We need the piece between a servo and a robot's tilting head. It is also the head's left journal, and must slip at 0.35 N m to spare fingers. Distances run along the tilt axis from the face of a friction ring on the head's frame, 28 mm outside and 24 mm inside. Inward, the frame has a bore from 0.4 to 7.2 mm that narrows from 12.6 to 12 mm, and a fixed 12 mm plain bush lies from 7.6 to 13.6 mm. The servo's spline, 25 teeth on 5.9 mm, spans 10.5 to 14.1 mm and takes an M2.5 screw with a 5 mm head. Outward, a 20 x 28 mm shim 0.5 mm thick and a wave washer 0.9 mm high press with 40 N against a plate 3.4 mm out. The head swings 35 degrees, indoors; 5,000 a year.

Three jobs lie on one axis: spline, journal and friction disc. One moulding keeps them concentric. PA6-GF30 is stiff enough for the small spline teeth. At 0.35 N m they share about 125 N, or 5 N each on roughly 0.75 mm², which is 7 MPa.

The flange is 28 mm across and 2 mm thick. It is gripped between the frame's ring and the shim, at mean radii of 13 and 12 mm. With 40 N and friction near 0.35 it slips at 40 x 25 mm x 0.35 = 0.35 N m. Nothing keys the shim to the frame, so its face counts in full only while shim, washer and plate hold each other. With an oil film, at a friction near 0.15, these slip first, and the hub lets go at 40 x (13 x 0.35 + 12 x 0.15) = 0.25 N m. The three must therefore be degreased before they are fitted. Friction varies with wear and damp, so this needs a test. A 19.8 mm spigot centres shim and washer and stops 0.2 mm short of the plate.

The journal is 12 mm at the flange and tapers by 0.6 degrees a side to leave the mould, which costs some play in the bush. A 3.1 mm socket takes the spline. Behind it a 2 mm web carries the screw's head, in a 6.6 mm well reached from outside.

The part in CadQuery (millimetres):

```python
"""Drive hub. The left journal: it sits on the servo's spline, and its flange drives the cheek, the left side of the head's frame, by friction; z = 0 is the flange's seat on the friction ring, and +z points outward"""

import math
import cadquery as cq

DRAFT = 0.75
BEARING_DRAFT = 0.6
Z = cq.Vector(0, 0, 1)
LEAD_IN = 0.4
PIVOT_D = 12
PIVOT_FLANGE_T = 2
SERVO_UP = 6
SERVO_COLLAR = 3.5
SPLINE_D, SPLINE_DEPTH, SPLINE_TEETH, SPLINE_L, SPLINE_PLAY = 5.9, 0.3, 25, 3.6, 0.02  # 25T servo spline
SERVO_X = 11.9  # the underside of the servo's ears, from the robot's middle
CHEEK_SEAT = 35.5  # the friction ring's face, from the robot's middle
DRIVE_SOCKET, DRIVE_WEB, DRIVE_HOLE, DRIVE_WELL = 3.1, 2, 2.7, 6.6  # the drive hub on the servo
CLUTCH_D = 28
CLUTCH_SPIGOT = 19.8
SHIM_T = 0.5
WAVE_HIGH = 0.9
DRIVE_L = CHEEK_SEAT - SERVO_X - SERVO_UP - SERVO_COLLAR - SPLINE_L + DRIVE_SOCKET


def rod(start, way, length, d, draft=DRAFT):
    """A round feature of diameter d at start, that widens by the draft along way."""
    return cq.Solid.makeCone(d / 2, d / 2 + length * math.tan(math.radians(draft)), length, cq.Vector(start), way)


def spline_points(grow=0.0):
    """The tips and roots of the servo's output spline."""
    points = []
    for k in range(2 * SPLINE_TEETH):
        r, angle = SPLINE_D / 2 + grow - SPLINE_DEPTH * (k % 2), math.pi * k / SPLINE_TEETH
        points.append((r * math.cos(angle), r * math.sin(angle)))
    return points


top, floor = PIVOT_FLANGE_T + SHIM_T + WAVE_HIGH - 0.2, DRIVE_SOCKET + DRIVE_WEB - DRIVE_L
socket = cq.Workplane("XY", origin=(0, 0, -DRIVE_L)).polyline(spline_points(SPLINE_PLAY)).close().extrude(DRIVE_SOCKET)

result = (
    cq.Workplane("XY")
    .circle(CLUTCH_D / 2)
    .extrude(PIVOT_FLANGE_T)
    .union(rod((0, 0, 0), -Z, DRIVE_L, PIVOT_D, -BEARING_DRAFT))  # its draft leaves 0.1 of play in the cheek and 0.2 in the bush
    .faces("<Z")
    .edges()
    .chamfer(LEAD_IN)
    .union(rod((0, 0, PIVOT_FLANGE_T), Z, top - PIVOT_FLANGE_T, CLUTCH_SPIGOT, -5))  # centres shim and washer
    .cut(rod((0, 0, PIVOT_FLANGE_T), Z, top, CLUTCH_SPIGOT - 3, 5))
    .cut(rod((0, 0, floor), Z, top - floor, DRIVE_WELL))
    .faces("<Z")
    .workplane(origin=(0, 0, 0))
    .hole(DRIVE_HOLE)
    .cut(socket)
    .cut(rod((0, 0, -DRIVE_L), Z, 0.8, SPLINE_D + 0.6, -45))
)
```
